A junction box on the side of a bench robot joins the soldering iron's heater leads. It needs a lid that can be taken off for repairs.

- Box: 80 × 105 mm outside, 9 mm corner radius, walls 2.5 mm thick.
- Screw posts in the box: 9 mm across, flush with its rim, on a 60 × 85 mm rectangle about the middle. Holes are 2.3 mm wide and 10 mm deep, for 2.9 × 9.5 mm tapping screws with 5.5 mm heads.
- The terminals end 1.5 mm below the rim. Leads of 4 mm bend over them and need at least 12 mm of clear height.
- People brush past it: no sharp outer edges, no standing screw heads.
- 200 a year, indoors.

Clear height over the terminals sets the depth. A lid 17 mm deep with a 2.5 mm skin adds 14.5 mm to the 1.5 mm in the box, so the leads have 16 mm.

With that depth, a screw from the outer face would have to be about 24 mm long. I sink the heads instead: each corner has a 9 mm post with a 6 mm well, 14.5 mm deep. Only 2.5 mm remain under the head, and the 9.5 mm screw gets 7 mm of hold in the box. The heads also vanish from the surface.

Outline and walls follow the box. The outer edge is rounded by 6 mm, the inner one by 3.5 mm.

At 200 a year I print it in PA12 powder, which needs no mould and no draft, so the deep wells and posts stay straight. It is printed hollow side up, then smoothed and painted.

CAD program (FreeCAD, mm):

```python
"""Junction lid."""

import FreeCAD as App
import Part
from FreeCAD import Vector

DOWN = Vector(0, 0, -1)
SIDES = (-1, 1)
LEAD_IN = 0.5
JUNCTION = (80, 105)
JUNCTION_DEEP = (21, 17)
JUNCTION_R = 9
SHELL_T = 2.5
JUNCTION_BOSSES = (60, 85)


def grid(size, z):
    """The four corners of a rectangular pattern."""
    return [Vector(a * size[0] / 2, b * size[1] / 2, z) for a in SIDES for b in SIDES]


def edges_at(shape, z):
    """The edges whose centres lie at a height."""
    return [e for e in shape.Edges if abs(e.CenterOfMass.z - z) < 1e-4]


def pad(size, radius, z):
    """A rectangle with round corners between two heights."""
    block = Part.makeBox(size[0], size[1], z[1] - z[0], Vector(-size[0] / 2, -size[1] / 2, z[0]))
    return block.makeFillet(radius, edges_at(block, (z[0] + z[1]) / 2))


def boss(points, d, height):
    return [Part.makeCylinder(d / 2, height, point) for point in points]


def drill(points, d, depth, way):
    """Holes whose mouths lie at the points and look along way."""
    return [Part.makeCylinder(d / 2, depth, point, way * -1) for point in points]


def junction_shell(deep):
    """Its floor lies on z = 0 and its rim at deep."""
    shell = pad(JUNCTION, JUNCTION_R, (0, deep))
    shell = shell.makeFillet(6 if deep == JUNCTION_DEEP[1] else 1, edges_at(shell, 0))
    shell = shell.makeChamfer(LEAD_IN, edges_at(shell, deep))
    room = pad([side - 2 * SHELL_T for side in JUNCTION], JUNCTION_R - SHELL_T, (SHELL_T, deep))
    room = room.makeFillet(3.5, edges_at(room, SHELL_T))
    shell = shell.cut(room)
    return shell.multiFuse(boss(grid(JUNCTION_BOSSES, SHELL_T), 9, deep - SHELL_T)).removeSplitter()


deep = JUNCTION_DEEP[1]
lid = junction_shell(deep)
for hole in drill(grid(JUNCTION_BOSSES, 0), 3.2, deep, DOWN):
    lid = lid.cut(hole)
for hole in drill(grid(JUNCTION_BOSSES, 0), 6, deep - SHELL_T, DOWN):
    lid = lid.cut(hole)

result = lid.removeSplitter()
Part.show(result)
```
